A small pinion links the second and third wheels of a servo's gear train. Heights start at the underside of the brass web that it is pressed into.

The web is 1.2 thick with a 3.6 bore, and the pinion goes in from above. It drives a brass wheel of 48 teeth, module 0.3, shift -0.25, from 1.7 to 3.7, at a centre distance of 9.0 and a ratio of 4:1. It turns at 850 rpm on a fixed hardened pin of 1.5 mm that passes through it. Fixed thrust faces, each 3.6 across, stand at -0.25 and 4.0. The gear should keep 0.15 of end float between them.

At stall it passes 0.10 N m, with 56 N at the teeth. Grease is put in once, at assembly. Plan for 500,000 pieces a year, one in each servo.

Twelve teeth give the 4:1 ratio. A shift of +0.3 keeps them from being undercut and leaves a root diameter of 3.0, so there is 0.7 of steel round the pin's bore. The teeth see about 56 / (2 × 0.3 × 0.33) = 280 MPa and turn four times as fast as the wheel, so I use C45, turned, reamed, hobbed and then hardened.

The teeth run the whole length. Through the web they are turned down to 3.69 and bite into the 3.6 bore. Above it they stand at full height for 2.5, up to 3.7, which covers the wheel's whole face.

Plain hubs of 2.8, inside the tooth roots, stand out 0.2 at each end. The pinion is then 4.1 long between faces 4.25 apart, which gives the 0.15 of float. The 1.55 bore runs free on the pin.

CAD program (build123d, mm):

```python
"""Second pinion, drawn upward from its lower hub's face, which lies 0.2 below the underside of the web.
The heights among the constants count from the servo's base, where that underside is at 30.3."""

from collections import namedtuple
from math import acos, cos, pi, radians, sin, tan
from build123d import *

DECK_Z = 24.8
THRUST_PAD = 0.15
Teeth = namedtuple("Teeth", "count module shift backlash")
PRESSURE_ANGLE = 20
PINION_1 = PINION_2 = Teeth(12, 0.3, 0.3, 0.04)
END_PLAY, END_FLOAT = 0.05, 0.15  # grease film at each thrust face, and the whole float on each axis
PASSING = 0.25  # left between gears that overlap in plan when they have floated toward each other
PIN_BORE = 1.55  # running bore of the pinions, reamed H7
BORE_CHAMFER = 0.1  # at the mouth of each pinion's bore
HUB_D, HUB_HIGH = 2.8, 0.2  # plain thrust hub at each end of a pinion, inside its tooth roots
STUB_GRIP, STUB_CHAMFER = 0.09, 0.15  # a pinion's turned-down teeth bite into its wheel
WHEEL_1_WIDE = 1
WHEEL_2_WIDE, WHEEL_2_BORE = 1.2, 3.6
DRUM_HIGH = 4.9
DRUM_WEB = 1.2
WHEEL_3_WIDE = 2
OUTPUT_WIDE = 3.3
GEAR_1_Z = DECK_Z + THRUST_PAD + END_PLAY + HUB_HIGH
GEAR_2_Z = GEAR_1_Z + WHEEL_1_WIDE + END_FLOAT + PASSING
PINION_1_TOP = GEAR_2_Z + WHEEL_2_WIDE
OUTPUT_Z = PINION_1_TOP + END_FLOAT + PASSING
WHEEL_3_Z = OUTPUT_Z + OUTPUT_WIDE + END_FLOAT + PASSING + 2 * END_PLAY
PINION_2_Z, PINION_2_TOP = GEAR_2_Z + DRUM_HIGH - DRUM_WEB, WHEEL_3_Z + WHEEL_3_WIDE
PINION_2_WIDE = PINION_2_TOP - PINION_2_Z - DRUM_WEB
UP = (Align.CENTER, Align.CENTER, Align.MIN)


def level(z):
    return Plane.XY.offset(z)


def tip_diameter(teeth):
    return teeth.module * (teeth.count + 2 + 2 * teeth.shift)


def tooth_outline(teeth):
    """Involute teeth, the first centred on +X."""
    pressure = radians(PRESSURE_ANGLE)
    pitch = teeth.module * teeth.count / 2
    base, tip = pitch * cos(pressure), tip_diameter(teeth) / 2
    root = tip - 2.25 * teeth.module
    thick = teeth.module * (pi / 2 + 2 * teeth.shift * tan(pressure)) - teeth.backlash
    start = max(base, root)

    def flank(r, side, middle):
        roll = acos(min(base / r, 1))
        angle = middle + side * (thick / (2 * pitch) + tan(pressure) - pressure - tan(roll) + roll)
        return r * cos(angle), r * sin(angle)

    radii = [start + (tip - start) * k / 4 for k in range(5)]
    step = 2 * pi / teeth.count
    with BuildSketch() as outline:
        with BuildLine():
            for middle in (k * step for k in range(teeth.count)):
                for side in (-1, 1):
                    Spline([flank(r, side, middle) for r in radii])
                    if root < base:
                        Line(flank(root, side, middle), flank(base, side, middle))
                RadiusArc(flank(tip, -1, middle), flank(tip, 1, middle), -tip)
                RadiusArc(flank(root, 1, middle), flank(root, -1, middle + step), -root)
        make_face()
    return outline.sketch


teeth = PINION_2
wide = PINION_2_WIDE
wheel_bore = WHEEL_2_BORE
stub_long = DRUM_WEB

stub_r, shoulder = (wheel_bore + STUB_GRIP) / 2, HUB_HIGH + stub_long
with BuildPart() as pinion:
    extrude(level(HUB_HIGH) * tooth_outline(teeth), stub_long + wide, dir=(0, 0, 1))
    with BuildSketch(Plane.XZ):
        outside = tip_diameter(teeth)
        Polygon((stub_r - STUB_CHAMFER, HUB_HIGH), (outside, HUB_HIGH), (outside, shoulder), (stub_r, shoulder), (stub_r, HUB_HIGH + STUB_CHAMFER), align=None)
    revolve(axis=Axis.Z, mode=Mode.SUBTRACT)
    Cylinder(HUB_D / 2, shoulder + wide + HUB_HIGH, align=UP)
    Hole(PIN_BORE / 2)
    Cone(PIN_BORE / 2 + BORE_CHAMFER, PIN_BORE / 2, BORE_CHAMFER, align=UP, mode=Mode.SUBTRACT)

result = pinion.part
```
